In a robot's wrist, one shaft runs inside a turning sleeve and carries a spur gear's motion to a mitre gear. Distances are along the shaft, from the point where the mitre gears' axes cross.

- Mitre gear: bore 10, keyway 3 wide, from 12 to 27, with a 1 mm setting shim behind it.
- Needle bearing without an inner ring, for a 12 mm track, at 30 to 40, held in the sleeve.
- Sleeve bore: 13.5 from 40 to 103.
- Thrust needle bearing, bore 12, with its shim, from 103 to 109.
- Spur gear: bore 10, keyway 3 wide, from 109 to 125. Its hub runs in the rear bearing.
- Peak torque 3.2 N m, up to 3,200 rpm; the sleeve turns at its own speed.
- Runs in grease. 400 a year.

The needles roll directly on the shaft, so its surface must be hard. 16MnCr5, case-hardened, gives that over a tough core. The shaft is turned, its keyseats are milled, and the seats are ground after hardening.

It is 114 mm long and steps from 10 mm at the mitre gear to 12 at the needle track and 13 inside the sleeve, then back to 12 and 10. The 13 mm length leaves 0.25 mm all round in the sleeve. The step at 28 mm backs the mitre gear's shim, so that the shim alone sets the mesh.

Torque is no problem. Through the 8.2 mm left under a keyseat, 3.2 N m gives about 30 MPa. Each end has a 3 × 3 × 14 key. The spur gear's end is ground for a press fit, while the mitre gear's has play for bonding, since that gear must first be tried on its shim.

CAD program (OpenSCAD, mm):

```openscad
// Cheek shaft.

$fn = 96;

LEAD_IN = 0.5;
TIGHT = 0.01;
BOND = 0.03;
ROD = 10;

// DIN 6885 A
LONG_KEY_WIDTH = 3;
LONG_KEY_LENGTH = 14;
LONG_KEY_IN_SHAFT = 1.8;

B6803_WIDTH = 5;
CHEEK_NEEDLES_BORE = 12;
CHEEK_NEEDLES_WIDTH = 10;
THRUST_NEEDLES_BORE = 12;
SETTING = 1;

// front and back: from the cones' apex
WRIST_MITRE_FRONT = 12;
WRIST_MITRE_BACK = 27;
BEND_PINION_FRONT = 30;

TRANSFER_WIDTH = 10;

CASE_FLOOR = 92;
CASE_JOINT = 120;
BEND_PLANE = CASE_FLOOR + 1;
SWIVEL_PLANE = CASE_JOINT - 1 - TRANSFER_WIDTH;
GEAR_HUB = TRANSFER_WIDTH + 1 + B6803_WIDTH;  // the gears on 10 mm shafts have a long hub, whose end is their journal
MITRE_SEAT = WRIST_MITRE_BACK + SETTING;
MITRE_END = WRIST_MITRE_FRONT - SETTING;
MITRE_KEY = (WRIST_MITRE_FRONT + WRIST_MITRE_BACK) / 2;

mitre_r = (ROD - BOND) / 2;
needles_r = (CHEEK_NEEDLES_BORE - TIGHT) / 2;
collar_r = 13 / 2;
thrust_r = (THRUST_NEEDLES_BORE - TIGHT) / 2;
gear_r = (ROD + TIGHT) / 2;

collar_start = BEND_PINION_FRONT + CHEEK_NEEDLES_WIDTH + 2;
collar_end = BEND_PLANE + TRANSFER_WIDTH;
shaft_end = SWIVEL_PLANE + GEAR_HUB;

// The half section, with each outside corner chamfered; a step too low for that is a short cone.
module turned_profile() {
    polygon([
        [0, MITRE_END],
        [mitre_r - LEAD_IN, MITRE_END],
        [mitre_r, MITRE_END + LEAD_IN],
        [mitre_r, MITRE_SEAT],
        [needles_r - LEAD_IN, MITRE_SEAT],
        [needles_r, MITRE_SEAT + LEAD_IN],
        [needles_r, collar_start],
        [collar_r, collar_start + LEAD_IN],
        [collar_r, collar_end - LEAD_IN],
        [thrust_r, collar_end],
        [thrust_r, SWIVEL_PLANE - LEAD_IN],
        [thrust_r - LEAD_IN, SWIVEL_PLANE],
        [gear_r, SWIVEL_PLANE],
        [gear_r, shaft_end - LEAD_IN],
        [gear_r - LEAD_IN, shaft_end],
        [0, shaft_end]
    ]);
}

module key_outline() {
    hull()
        for (side = [-1, 1])
            translate([side * (LONG_KEY_LENGTH - LONG_KEY_WIDTH) / 2, 0])
                circle(d = LONG_KEY_WIDTH);
}

// A keyseat on a shaft's +X side, given by the shaft's diameter and the key's middle.
module keyseat(d, z) {
    translate([d / 2 - LONG_KEY_IN_SHAFT, 0, z])
        rotate([0, 90, 0])
            linear_extrude(LONG_KEY_IN_SHAFT + 0.5)
                key_outline();
}

difference() {
    rotate_extrude() turned_profile();
    keyseat(ROD, MITRE_KEY);
    keyseat(ROD, SWIVEL_PLANE + GEAR_HUB / 2);
}
```
